Small plastic gearboxes in a cleaning robot need fixed shafts for their intermediate gears to turn on. One part has to serve every position.

Distances are from the floor of the blind hole in the gearbox case.

- Case: glass-filled nylon, bore 1.98 mm from 0 to 3 mm, opening wider towards its mouth. The shaft must not turn or creep out here.
- Cover: a 2.05 mm through hole that starts between 9.4 and 12.4 mm, depending on the position, with a lead-in of 0.4 mm, and ends at the outside, 17 mm. Nothing may stand out of it.
- The cover is put over two shafts at once.
- Gears: acetal or nylon, bore 2.15 mm, greased.
- Worst load: 95 N across the shaft at 10.7 mm, with support from 3 mm down and from 12.8 mm up.
- Eight per robot: 1.6 million a year.

At 1.6 million a year this should be cut and pointed from wire on one machine, so it is a cold-headed steel pin without any head or shoulder.

The bores call for 2 mm. The worst load gives 95 x 7.7 x 2.1 / 9.8 = 157 N mm, or 200 MPa, which cold-worked C10C carries.

One end is knurled from 0.4 to 3 mm, just the length in which the case grips. The rest stays smooth, because gears turn on it and the cover slips over it. A length of 16 mm ends 1 mm below the cover's outside and still leaves 3.6 mm in the shortest cover hole. Both ends taper to 1.6 mm over 0.3 mm, which guides the knurl into the case and helps the cover find two pins together.

CAD program (FreeCAD, mm):

```python
"""Gear pin, with its knurled end at z = 0. The knurl is listed below but not drawn."""

import FreeCAD as App
import Part
from FreeCAD import Vector

GEARBOX = 18
PIN_Z = 1
PIN_D = 2
KNURLED = dict(arm=(3, 28, (2.3, 7.3)), hinge=(PIN_D, 30, (25, 29.5)), caster=(2.5, 32, (0.5, 4.4)), stub=(4, 16, (5, 11)),
               gear=(PIN_D, GEARBOX - 2 * PIN_Z, (0.4, 3)), roller=(PIN_D, 12, (0.4, 3)))  # pins: diameter, length, knurled span


def turned(profile):
    """A solid of revolution about z from points (r, z)."""
    points = [Vector(r, 0, z) for r, z in profile]
    face = Part.Face(Part.makePolygon(points + points[:1]))
    return face.revolve(Vector(0, 0, 0), Vector(0, 0, 1), 360)


def pin_profile(kind):
    d, long, _ = KNURLED[kind]
    return [(0, 0), (0.4 * d, 0), (d / 2, 0.15 * d), (d / 2, long - 0.15 * d), (0.4 * d, long), (0, long)]


kind = "gear"

result = turned(pin_profile(kind))
Part.show(result)
```
